- Stops a watch's pallet fork from crossing to the wrong side when the watch is knocked.
- Datum: fork pivot; x toward the balance, heights from the fork's underside.
- Fork: 0.3 mm thick, with a 0.48 mm hole at x 3.6 mm. It swings 7° each way.
- Balance axis at x 5.8 mm. Safety roller: 1.6 mm across, height 0.7 to 1.1 mm, with a hollow that lets the pin past at mid-swing.
- The pin must be free of the roller at 7° and touch it before the fork has come back 2°.
- Keep clear of the impulse jewel, whose top is at 0.4 mm, the roller table (3.6 mm across, −0.65 to −0.25 mm) and the plate at −1.05 mm.
- Load: light knocks only. The reach gets adjusted by hand at assembly.
- One a watch, 10,000 a year.

Because the reach is set by hand, I want something that bends and stays bent: 0.5 mm brass wire, pressed into the fork's 0.48 mm hole. It rises through the fork and turns toward the balance over a 0.55 mm radius, a little more than the wire's own thickness.

The horizontal part runs at 0.9 mm, the middle of the safety roller's edge, and its underside clears the impulse jewel by 0.25 mm. The tip lies at x 5.2 mm, 0.2 mm past the roller's rim on the centre line. At 7° it stands just free, and it touches after the fork has come back about 1°. A 0.2 mm chamfer narrows the tip to 0.1 mm; the full wire would strike the roller at 7°. The lower end stands 0.65 mm below the fork, 0.15 mm from the roller table.

The model, in CadQuery:

```python
"""Guard pin. Rises through the fork and points at the safety roller, over the impulse jewel.

The origin lies on the fork's pivot axis, 2.35 mm above the fork's underside: add 2.35 to z for the brief's heights.
"""

import cadquery as cq

WIRE_PIN_D = 0.5
ROLLER_Z = -3
GUARD_Z = -1.45
GUARD_X, GUARD_TIP, GUARD_BEND, GUARD_POINT = 3.6, 5.2, 0.55, 0.2

path = (
    cq.Workplane("XZ")
    .moveTo(GUARD_X, ROLLER_Z)
    .lineTo(GUARD_X, GUARD_Z - GUARD_BEND)
    .tangentArcPoint((GUARD_X + GUARD_BEND, GUARD_Z), relative=False)
    .lineTo(GUARD_TIP, GUARD_Z)
)

result = (
    cq.Workplane("XY", origin=(GUARD_X, 0, ROLLER_Z))
    .circle(WIRE_PIN_D / 2)
    .sweep(path)
    .faces("%PLANE")
    .edges()
    .chamfer(GUARD_POINT)
)
```
